Design the top that joins two short legs into one stool. Two such stools carry the cooling pack of a generator set.

Take the midpoint between the two mounting studs as datum.

- Studs: M16, standing upright on the top face, 112 mm to each side.
- Legs: steel box section 50 mm wide, centred under the studs. They reach 40 mm outboard and 80 mm inboard of the stud line.
- A rubber pad 64 mm square sits round each stud.
- Load: up to 1.3 kN down on each stud position, with vibration.
- Indoor use.
- Quantity: 120 a year.

One plate across both legs fixes the stud spacing before the stool is mounted. Two separate pads would leave that spacing to the welder.

The plate is S235, laser-cut to 292 × 120 mm: 112 + 34 mm to each side, and the legs' full length. A plate of 274 mm, which ends flush with the legs' outer faces, is too short for the pads: they reach 112 + 32 = 144 mm from the middle, so each hangs 7 mm over that plate's end, where the edge can cut into the rubber as the pack shakes. The 292 mm carry the plate 9 mm past each leg and 2 mm past each pad. Corners are rounded to 3 mm.

The load comes down directly over the legs, so bending doesn't set the thickness. The studs do. An arc-welded stud wants a plate of at least about a quarter of its diameter, 4 mm for M16, or it burns through. The plate is 4.76 mm.

It has no holes, because the studs are welded on top and the legs below. That leaves one cut outline and no bending or drilling.

CAD program (build123d, mm):

```python
"""Radiator stool. The origin is midway between the studs, but at the height of the legs' feet, 70 below the plate; -y is outboard."""

from build123d import *

T48 = 4.76
X, Y, Z = Vector(1, 0, 0), Vector(0, 1, 0), Vector(0, 0, 1)
ADD = Mode.ADD


def outline(points):
    """A closed polygon; a third number rounds that corner."""
    with BuildSketch() as sketch:
        with BuildLine():
            Polyline([p[:2] for p in points], close=True)
        make_face()
        for u, v, radius in (p for p in points if len(p) > 2 and p[2]):
            fillet(sketch.vertices().sort_by_distance((u, v, 0))[0], radius)
    return sketch.sketch


def rect(u0, u1, v0, v1, radius=0.0):
    return outline([(u0, v0, radius), (u1, v0, radius), (u1, v1, radius), (u0, v1, radius)])


def prism(axis, start, end, sketch, mode=ADD, draft=0):
    """Extrudes a sketch along an axis. The sketch is in y, z for "x"; in x, z for "y"; in x, y for "z"."""
    plane, way = {"x": (Plane.YZ.offset(start), X), "y": (Plane.XZ.offset(-start), Y), "z": (Plane.XY.offset(start), Z)}[axis]
    way = way * (1 if end > start else -1)
    if not draft:
        return extrude([plane * face for face in sketch.faces()], abs(end - start), dir=way, mode=mode)
    block = extrude(sketch.faces(), abs(end - start), taper=draft, mode=Mode.PRIVATE)
    return add(plane * (block if way.dot(plane.z_dir) > 0 else block.mirror(Plane.XY)), mode=mode)


STOOL_LEG = 70
STOOL_BOLT_X = 112
STOOL_H = STOOL_LEG + T48

with BuildPart() as stool:
    prism("z", STOOL_LEG, STOOL_H, rect(-STOOL_BOLT_X - 34, STOOL_BOLT_X + 34, -40, 80, 3))  # 2 past each rubber pad

result = stool.part
```
